- One switchboard in a dusty, occasionally dripping room has a separately metered group of circuits. This door shows the group's voltage, and whether its 400 A switch is on.
- It carries a 96 mm meter with a 91.6 mm square case, three phase lamps and two state lamps. The lamps have 22 mm bodies and 44 mm wide legends.
- Datum: lower left corner of the 600 × 400 mm field; x right, y back from the door face, z up. Neighbouring doors begin 4 mm outside it.
- Hinge axis x 11.5, y 7.5, with a 5 mm pin above and a 4 mm pin below. The wires cross beside it.
- Their earth lead pushes onto a stainless strip, a part of its own, which is spot welded inside the door at x 34 to 44, z 247 to 361, before coating, and masked.
- Locks, 22 mm with two upright flats 19.8 mm apart, at x 535, z 65 and 335.
- Restraint rope, 3 mm, in the top edge at x 165, y 11.
- The frame's face at y 25 has 8 mm foam, to be squeezed by a quarter.
- 40 a year.

Only six devices need a place here, so they can be grouped by what they tell. The three phase lamps stand in a row at z 325. The two state lamps are centred under them at z 235. A pitch of 60 mm leaves 16 mm between legends. The meter is at x 110, next to the hinge where the wires arrive.

Holes are 22.5 mm for the lamps and 92.4 mm square for the meter, which leaves its case 0.4 mm all round.

At 40 a year the door is laser-cut from 1.9 mm steel, folded and powder coated, with no tooling of its own. The pan measures 592 × 392 mm and stands 8 mm from its neighbours. Its 19 mm flanges keep the face flat and end 6 mm from the frame, which squeezes the foam by 25%. A 3.5 mm hole in the upper flange holds the restraint rope.

The part in build123d (millimetres):

```python
"""Sub-meter door."""

from collections import defaultdict, namedtuple
from itertools import pairwise
from build123d import *

SHEET = 1.9  # carcass, doors, covers, mounting plates, and the partitions that carry terminals
CORNER_GAP = 0.2  # between the flanges of a pan; the weld that closes it is not drawn
DOORS_HIGH = 2000
CABLE_ROOM = 800  # under the main breaker
GAP = 8
PAN = 19
PIVOT = 7.5  # from the door's face and edge
PIVOT_X = GAP / 2 + PIVOT
PIN_HOLE = 5.3
DOG_HOLE = 4.3
STAY_HOLE = 3.5
STAY_Y = 11
STAY_X = defaultdict(lambda: 165, {  # from the hinge edge, where its loop hangs clear of the devices
    **dict.fromkeys(("Incoming cable door", "Main breaker door", "Meter door"), 200), **dict.fromkeys(("Direct starter door", "Small feeder door"), 180),
    **dict.fromkeys(("Low outgoing door", "Outgoing door", "High outgoing door"), 140), **dict.fromkeys(("Long MCB door", "Short MCB door"), 75)})
LOCK_INSET = 65
LOCK_FLATS = 20.2  # of the lock's 22.5 hole
DEVICE_HOLE = 22.5
KEYWAY = (3.2, 1.6)  # wide and deep, at the top of a rotary switch's 22 mm hole
METER, METER_CUTOUT = 96, 92.4  # meter 96 in cutout 92.4
METERS = ("Digital meter", "Power meter", "Feeder meter", "Ammeter", "CT ammeter")
SELECTOR_PLATE = 48
GRILLES = {  # across, its cutout, and the number of slats
    **dict.fromkeys(("Filter fan", "Large filter fan", "Outlet filter"), (204, 177, 14)),
    **dict.fromkeys(("Exhaust fan", "Rear filter"), (323, 292, 23)),
}
KEYPAD, LARGE_KEYPAD, KEYPAD_RIM = (58, 88), (72, 125), 4
BEZEL_CUTOUT = (284, 244)
NAME_SCREWS = [(-65, 0), (65, 0)]
NAME_PILOT = 2.3
DEVICE_PITCH, WIDE_PITCH = 50, 60
TAG, TAG_GAP = (48, 12), 3  # between a tag and the device under it
TAGGED = {  # the heights of the devices that have one
    **dict.fromkeys(METERS, METER), "Keypad": KEYPAD[1], "Large keypad": LARGE_KEYPAD[1], "Selector": SELECTOR_PLATE}
POLE, MCB_WINDOW = 17.8, 48  # the 46 of a fixed cover, and 2 for the play of a door on its pivots
MCB = 4 * POLE
MCB_ROWS = {"Long": (6, (145,)), "Short": (3, (120, 280))}  # breakers in a row, heights of the rows in their door
ACB_X, ACB_Z = 305, 1198  # middle of the fascia


def spread(count, pitch):
    """Evenly spaced about 0."""
    return [(k - (count - 1) / 2) * pitch for k in range(count)]


def row(x, z, *devices, pitch=DEVICE_PITCH):
    """Lamps and buttons, each on a legend plate of its own."""
    return [(piece, x + k * pitch, z) for k, device in enumerate(devices) for piece in ("Legend plate", device)]


def tag_over(x, z, high):
    return "Tag", x, z + high / 2 + TAG_GAP + TAG[1] / 2


def tagged(device, x, z):
    return [(device, x, z), tag_over(x, z, TAGGED[device])]


def motor_controls(x, meter, *lower_row):
    """A meter over two rows of two lamps and buttons."""
    left, z = x - DEVICE_PITCH / 2, -185
    return [*tagged(meter, x, -95), *row(left, z, "Green lamp", "Start button"), *row(left, z - WIDE_PITCH, *lower_row)]


def selected_controls(x, meter, *lower_row):
    return [*motor_controls(x, meter, *lower_row), *tagged("Selector", x, -310)]


def feeder_lamps(x, z):
    return row(x, z, "Red lamp", "Green lamp", "Amber lamp")


def breaker_tags(x, kind):
    """One over each miniature breaker."""
    count, rows = MCB_ROWS[kind]
    return [tag_over(x + u, z, MCB_WINDOW) for z in rows for u in spread(count, MCB)]


Door = namedtuple("Door", "wide high hinge fittings handle label", defaults=((), None, True))  # handle: size, x, z, degrees clockwise from the right; every lever is off when level and on when upright


def outgoing_door(high):
    return Door(400, high, "right", row(170, -62, "Red lamp", "Green lamp", pitch=WIDE_PITCH), ("Small", 200, high / 2 - 20, 180))


DOORS = {
    "Incoming cable door": Door(700, CABLE_ROOM, "left"),
    "Main breaker door": Door(700, 800, "left", [("Breaker bezel", ACB_X, ACB_Z - CABLE_ROOM), ("Name plate", 128, -93)]),
    "Meter door": Door(700, 400, "left", [
        *row(225, -60, *[f"{colour} lamp" for colour in ("Red", "Yellow", "Blue", "Red", "Green", "Amber", "Red", "Amber")]),
        *tagged("Digital meter", 140, -160), ("Main stop", 245, -160), *tagged("Power meter", 350, -160), ("Control switch", 455, -160), *tagged("Digital meter", 560, -160)]),
    "Alley door": Door(400, 1000, "left", [("Alley label", 200, 555)], label=False),
    "Long MCB door": Door(600, 300, "left", breaker_tags(300, "Long")),
    "Star-delta door": Door(600, 700, "left", selected_controls(100, "CT ammeter", "Amber lamp", "Stop button"), ("Small", 435, -232, 90)),
    "Large feeder door": Door(600, 1000, "left", [*tagged("Feeder meter", 100, -95), *feeder_lamps(190, -90)], ("Large", 280, -365, 0)),
    "Right-hand drive door": Door(550, 500, "right", [*selected_controls(450, "Digital meter", "Stop button", "Amber lamp"), *tagged("Keypad", 332, -95), ("Filter fan", 195, -157)]),
    "Left-hand drive door": Door(500, 500, "left", [*selected_controls(100, "Digital meter", "Amber lamp", "Stop button"), *tagged("Keypad", 218, -95), ("Filter fan", 325, -265)]),
    "Medium feeder door": Door(500, 500, "left", [*tagged("Feeder meter", 100, -95), *feeder_lamps(190, -90)], ("Medium", 280, -260, 90)),
    "Large drive door": Door(600, 1000, "right", [
        *motor_controls(500, "Digital meter", "Stop button", "Amber lamp"), *tagged("Large keypad", 500, -370), *tagged("Selector", 500, -490),
        ("Outlet filter", 310, -157), ("Large filter fan", 310, 165)], ("Small", 165, -318, 0)),
    "Direct starter door": Door(300, 400, "left", [
        *row(55, -58, "Start button", "Green lamp", "Amber lamp"), *tagged("Ammeter", 105, -152), *row(80, -282, "Stop button"), *tagged("Selector", 160, -282)]),
    "Small feeder door": Door(300, 400, "left", [*feeder_lamps(55, -58), *tagged("Feeder meter", 105, -152)], ("Small", 150, -282, 90)),
    "Sub-incomer cable door": Door(600, 700, "left"),
    "Sub-incomer door": Door(600, 900, "left", [("Section label", 350, -55)], ("Large", 410, 170, 90)),
    "Sub-meter door": Door(600, 400, "left", [
        *tagged("Digital meter", 110, -95), *row(230, -75, "Red lamp", "Yellow lamp", "Blue lamp", pitch=WIDE_PITCH), *row(260, -165, "Red lamp", "Green lamp", pitch=WIDE_PITCH)]),
    "Short MCB door": Door(400, 400, "right"),
    "Low outgoing door": outgoing_door(300),
    "Outgoing door": outgoing_door(400),
    "High outgoing door": outgoing_door(500),
    "Tall alley door": Door(300, 2000, "right", label=False),
}
MCB_DOORS = {"Long MCB door": "Long", "Short MCB door": "Short"}
LAMPS = {"Red lamp": "#8e2436", "Yellow lamp": "#f0c820", "Blue lamp": "#2f9ae8", "Green lamp": "#157a44", "Amber lamp": "#ee5a28"}
KNOBS = {"Selector": "Selector knob", "Control switch": "Control grip"}
ROUND_FITTINGS = (*LAMPS, "Start button", "Stop button", "Main stop", *KNOBS)
CUTOUTS = {
    **dict.fromkeys(METERS, (METER_CUTOUT, METER_CUTOUT)),
    **{name: (cutout, cutout) for name, (_, cutout, _) in GRILLES.items()},
    "Keypad": tuple(size - 2 * KEYPAD_RIM for size in KEYPAD),
    "Large keypad": tuple(size - 2 * KEYPAD_RIM for size in LARGE_KEYPAD),
    "Breaker bezel": BEZEL_CUTOUT,
}
HANDLE_HOLE = 40
HANDLE_FLATS = 36


def height_on(door, z):
    return z if z > 0 else door.high + z


def lock_places(door):
    x = door.wide - LOCK_INSET if door.hinge == "left" else LOCK_INSET
    return [(x, z) for z in (LOCK_INSET, *[door.high / 2] * (door.high == DOORS_HIGH), door.high - LOCK_INSET)]


def stay_x(name):
    return STAY_X[name] if DOORS[name].hinge == "left" else DOORS[name].wide - STAY_X[name]


def face_on(y):
    """Plane parallel to the doors; it takes (x, z)."""
    return Plane.XZ.offset(-y)


def side_on(x):
    """Plane parallel to the walls; it takes (y, z)."""
    return Plane.YZ.offset(x)


def level(z):
    return Plane.XY.offset(z)


def rectangles(plane, wide, high, at=((0, 0),), radius=0):
    with BuildSketch(plane) as sketch:
        with Locations(*at):
            RectangleRounded(wide, high, radius) if radius else Rectangle(wide, high)
    return sketch.sketch


def spans(plane, *limits, radius=0):
    """Rectangles by their limits (u0, u1, v0, v1)."""
    with BuildSketch(plane) as sketch:
        for u0, u1, v0, v1 in limits:
            with Locations((u0, v0)):
                Rectangle(u1 - u0, v1 - v0, align=Align.MIN)
        if radius:
            fillet(sketch.vertices(), radius)
    return sketch.sketch


def circles(plane, diameter, at=((0, 0),)):
    with BuildSketch(plane) as sketch:
        with Locations(*at):
            Circle(diameter / 2)
    return sketch.sketch


def flatted(plane, diameter, across, at=((0, 0),)):
    """Circles with two upright flats, which keep a lock or handle from turning in its door."""
    with BuildSketch(plane) as sketch:
        with Locations(*at):
            Circle(diameter / 2)
            with GridLocations(across + diameter, 0, 2, 1):
                Rectangle(diameter, diameter, mode=Mode.SUBTRACT)
    return sketch.sketch


def keyways(plane, at=((0, 0),), play=0):
    return rectangles(plane, KEYWAY[0] - play, 2 * (KEYWAY[1] - play), [(x, z + DEVICE_HOLE / 2) for x, z in at])


def folded(plane, line, thick=SHEET, radius=None):
    """Section of a sheet with one face on the line and its metal to the left of it."""
    points, radius = [Vector(point) for point in line], radius or thick
    normals = [(b - a).normalized().rotate(Axis.Z, 90) for a, b in pairwise(points)]
    others = [p + (m + n) * (thick / (1 + m.dot(n))) for p, m, n in zip(points, [normals[0], *normals], [*normals, normals[-1]])]
    with BuildSketch(plane) as section:
        Polygon(*points, *reversed(others), align=None)
        for point, other, (m, n) in zip(points[1:], others[1:], pairwise(normals)):
            outer, inner = (point, other) if m.cross(n).Z > 0 else (other, point)
            fillet(section.vertices().sort_by_distance(inner)[0], radius)
            fillet(section.vertices().sort_by_distance(outer)[0], radius + thick)
    return section.sketch


def pan(x0, x1, z0, z1, deep, radius):
    """A sheet on y = 0 with four flanges folded back."""
    bend, end = radius + SHEET, SHEET + CORNER_GAP
    with BuildPart() as part:
        extrude(folded(level(z0 + bend), [(x0, deep), (x0, 0), (x1, 0), (x1, deep)], radius=radius), z1 - z0 - 2 * bend)
        extrude(folded(side_on(x0 + bend), [(deep, z1), (0, z1), (0, z0), (deep, z0)], radius=radius), x1 - x0 - 2 * bend)
        flanges = [(x, x + SHEET, z0 + end, z1 - end) for x in (x0, x1 - SHEET)] + [(x0 + end, x1 - end, z, z + SHEET) for z in (z0, z1 - SHEET)]
        extrude(spans(face_on(deep), *flanges), deep - bend)  # the flanges close up at the corners
    return part.part


def leaf(wide, high, radius=SHEET):
    """The pan of a door or cover for an opening of that size."""
    return pan(GAP / 2, wide - GAP / 2, GAP / 2, high - GAP / 2, PAN, radius)


def pivot_x(door):
    return PIVOT_X if door.hinge == "left" else door.wide - PIVOT_X


name = "Sub-meter door"

door, face = DOORS[name], face_on(0)
with BuildPart() as part:
    add(leaf(door.wide, door.high))
    for hole, way in ((PIN_HOLE, 1), (DOG_HOLE, -1)):  # drilled after folding
        extrude(circles(level(door.high / 2), hole, [(pivot_x(door), PIVOT)]), way * door.high / 2, mode=Mode.SUBTRACT)
    extrude(circles(level(door.high - GAP / 2), STAY_HOLE, [(stay_x(name), STAY_Y)]), -SHEET, mode=Mode.SUBTRACT)
    extrude(flatted(face, DEVICE_HOLE, LOCK_FLATS, lock_places(door)), -SHEET, mode=Mode.SUBTRACT)
    if holes := [(x, height_on(door, z)) for piece, x, z in door.fittings if piece in ROUND_FITTINGS]:
        extrude(circles(face, DEVICE_HOLE, holes), -SHEET, mode=Mode.SUBTRACT)
    for piece, x, z in door.fittings:
        if piece in KNOBS:
            extrude(keyways(face, [(x, height_on(door, z))]), -SHEET, mode=Mode.SUBTRACT)
        if piece in CUTOUTS:
            extrude(rectangles(face, *CUTOUTS[piece], [(x, height_on(door, z))]), -SHEET, mode=Mode.SUBTRACT)
        if piece == "Name plate":
            extrude(circles(face, NAME_PILOT, [(x + u, height_on(door, z) + v) for u, v in NAME_SCREWS]), -SHEET, mode=Mode.SUBTRACT)
    if door.handle:
        _, x, z, _ = door.handle
        extrude(flatted(face, HANDLE_HOLE, HANDLE_FLATS, [(x, height_on(door, z))]), -SHEET, mode=Mode.SUBTRACT)
    if name in MCB_DOORS:
        count, rows = MCB_ROWS[MCB_DOORS[name]]
        extrude(rectangles(face, round(count * MCB) + 3, MCB_WINDOW, [(door.wide / 2, z) for z in rows]), -SHEET, mode=Mode.SUBTRACT)

result = part.part
```
